- Job: carry the fixed inner rings of a belt idler clear of the bed it stands on.
- Datum: the bed's flat aluminium face, with an M5 thread square to it.
- An M5 screw on that axis passes through the inner rings and pulls them towards the bed. The rings are 5 mm in bore and 8 mm outside.
- The rings' lower end must sit 2 mm above the bed. The turning wheel's 22 mm flange begins at the same height and must not touch anything.
- Load: two belt runs of 70 N, so 140 N sideways, 11.25 mm above the bed.
- Indoor machine, under a cover.
- 800 a year.

The foot has to be 2 mm high, touch only the 8 mm inner rings at the top, and stand firmly on soft aluminium below. So it is a stepped washer: a 14 mm collar 1.5 mm thick, then an 8 mm boss for the last 0.5 mm. The wheel's flange turns 0.5 mm above the collar.

The collar gives about 134 mm² of contact, against 30 mm² for a plain 8 mm sleeve, so the screw's clamping force marks the bed less. The belt's tipping moment is 140 x 11.25 = 1,575 N mm. With a 7 mm foot radius, the foot tips over its rim below 225 N of clamping force. The rings sit on a radius of only 4 mm, so they tip sooner: below 140 x 9.25 / 4 = 324 N. To keep each face pressed all round, the moment is divided by (D² + d²) / 8D instead: 1,575 / 1.98 = 795 N under the foot and 1,295 / 1.41 = 920 N under the rings. Friction must also hold the 140 N sideways; at a coefficient of 0.15 that takes 140 / 0.15 = 930 N, the most of all. The M5 screw, tightened to 3 N m, gives about 3 / (0.2 x 0.005) = 3,000 N.

The bore is 5.1 mm, close on the M5 screw, which centres the piece. It is turned and parted from C45 bar, faced to height and blackened.

CAD program (CadQuery, mm):

```python
"""Idler foot. One screw clamps the shim under its head, the idler's inner rings and this foot to the bed."""

import cadquery as cq

WEB = 6
WHEEL_W = 8
IDLER_SLEEVE = (5, 8, 16)

IDLER_COLLAR = (14, 1.5)
IDLER_BORE = 5.1

collar = cq.Workplane("XY").circle(IDLER_COLLAR[0] / 2).extrude(IDLER_COLLAR[1])
sleeve = (
    cq.Workplane("XY").circle(IDLER_SLEEVE[1] / 2).extrude(WHEEL_W - WEB)
)
bore = cq.Workplane("XY").circle(IDLER_BORE / 2).extrude(WHEEL_W - WEB)

foot = collar.union(sleeve).cut(bore)

result = foot
```
